A plate is wanted between a wheelchair's rear wheel hub and its carrier, to hold the mudguard and an anti-tip roller. Positions in mm from the hub's centre, (forward, up), folded:

- Hub: 20 mm pilot and four M6 screws on a 34 mm circle, at 45°.
- Mudguard: 3 mm flange, M5×8 screws at radius 128, at -17.5°, 6.5°, 70.5° and 94.5°.
- Roller: (-160, 60), on a screw with M6 thread; the middle of its tread runs 12 mm beside the plate's face.
- The brake's hand lever, 10 wide and 3 thick, lies in the plate's plane. It turns about (0, -17), 25° to each side of straight down, and needs a stop at both ends.
- A place for a light accessory (M4), up behind the wheel.
- Tipping back puts 1,230 N on the roller, 31° above the forward direction.
- Mud and water; 600 a year.

Everything lies in one plane, so this is a single laser-cut plate, 5 mm S355, painted. Five millimetres is also what an M5×8 screw has left after the mudguard's flange, so the plate is simply tapped.

The roller's load settles the rear arm. It is 20 mm wide and braced by a diagonal that meets it about 60 mm from the roller. The force acts 16 mm off that joint: 1,230 N × 0.016 m = 20 N m, over 5 × 20² / 6 = 333 mm³, is about 60 MPa. The roller runs 14.5 mm off the plate's middle, which adds about 210 MPa of sideways bending, and some twist. Together that is over three quarters of the yield of S355, so the arm needs a load test.

Two openwork spokes run from the hub to the mudguard's screws. Below the hub a fan-shaped notch takes the brake lever, and its flanks are the two stops. The notch leaves the lever 1 mm a side, flanks included. The 0.3 mm of play in the hub's screw holes lets the plate turn 1°, which moves the flanks' ends, up to 32 mm from the hub's centre, by 0.6 mm. The plate's 0.15 mm of play on the pilot, the laser's 0.1 mm and about 0.1 mm of paint bring that to 0.95 mm at most. In a closer notch, of 0.05 mm a side, the lever could bind and keep the brake from closing. With 1 mm it gets its full 25° each way, and the flanks of a centred plate stop it 3.5° to 5° later. A small lug with an M4 thread at (-100, 116) and a finger beside it carry light accessories only; they are no tie-down.

The model, in CadQuery:

```python
"""Rear stay."""

import math
import cadquery as cq


def polar(radius, angle, origin=(0, 0)):
    return origin[0] + radius * math.cos(math.radians(angle)), origin[1] + radius * math.sin(math.radians(angle))


def aim(a, b):
    return math.degrees(math.atan2(b[1] - a[1], b[0] - a[0]))


STAY = 5
GUARD_SCREW_R = 128
GUARD_SCREWS = (-56, -32, 32, 56)
REAR_GUARD = 38.5
TIP_ROLLER = (-160, 60)
STAY_LUG = (-100, 116)
AXLE_PCD = 34
AXLE_PILOT = 20
RELEASE_R = 17
RELEASE_LEVER = (70, 5, 3)
RELEASE_SWING = 50
CLEAR = {3: 3.4, 4: 4.5, 5: 5.5, 6: 6.6, 8: 9, 10: 11}


def lever(*circles):
    """A plate bounded by a band laid anticlockwise round circles (x, y, radius)."""
    pairs = list(zip(circles, [*circles[1:], circles[0]]))
    normals = [aim(a, b) - math.degrees(math.acos((a[2] - b[2]) / math.dist(a[:2], b[:2]))) for a, b in pairs]
    band = cq.Workplane("XY").moveTo(*polar(circles[0][2], normals[-1], circles[0]))
    for (a, b), before, after in zip(pairs, [normals[-1], *normals], normals):
        sweep = (after - before) % 360
        band = band.threePointArc(polar(a[2], before + sweep / 2, a), polar(a[2], after, a))
        band = band.lineTo(*polar(b[2], after, b))
    return band.close().extrude(STAY)


def holes(points, d):
    return cq.Workplane("XY").pushPoints(points).circle(d / 2).extrude(STAY)


def guard_screws(middle):
    return [polar(GUARD_SCREW_R, middle + angle) for angle in GUARD_SCREWS]


def stay_frame(stay, middle):
    """Two spokes from the axle to the mudguard's screws."""
    screws = guard_screws(middle)
    for first, second in (screws[:2], screws[2:]):
        stay = stay.union(lever((0, 0, 27), (*first, 9), (*second, 9)))
        centre = aim((0, 0), first) + (GUARD_SCREWS[1] - GUARD_SCREWS[0]) / 2
        stay = stay.cut(lever((*polar(52, centre), 8), (*polar(110, centre - 7), 7), (*polar(110, centre + 7), 7)))
    stay = stay.cut(holes(screws, 5)).cut(holes([(0, 0)], AXLE_PILOT + 0.3))
    shaft, reach = (0, -RELEASE_R), RELEASE_LEVER[1] + 1  # the notch's flanks stop the brake's lever; the 1 takes up play, laser and paint
    stay = stay.cut(lever((*shaft, reach), *((*polar(30, -90 + end * RELEASE_SWING / 2, shaft), reach) for end in (-1, 1))))
    stay = stay.cut(cq.Workplane("XY").moveTo(0, -RELEASE_R / 2).rect(2 * reach, RELEASE_R).extrude(STAY))
    return stay.cut(cq.Workplane("XY").polarArray(AXLE_PCD / 2, 45, 360, 4).circle(CLEAR[6] / 2).extrude(STAY))


def make_rear_stay():
    """Carries the mudguard and the anti-tip roller. Its small lug and finger take light accessories only, and are no tie-down."""
    finger = (
        cq.Workplane("XY")
        .polyline([(-116, 107), (-103, 86), (-90, 88), (-102, 94), (-112, 110)])
        .close()
        .extrude(STAY)
        .edges(cq.selectors.NearestToPointSelector((-102, 94, STAY / 2)))
        .fillet(4)
        .edges("<X or >Y")
        .fillet(1)
    )
    stay = (
        lever((*TIP_ROLLER, 10), (-22, 103, 10))
        .union(lever((*STAY_LUG, 9), (-62, 92, 11)))
        .union(lever((-100, 78, 8), (-8, 4, 12)))
        .union(finger)
    )
    return stay_frame(stay, REAR_GUARD).cut(holes([TIP_ROLLER], 6)).cut(holes([STAY_LUG], 4))


result = make_rear_stay()
```
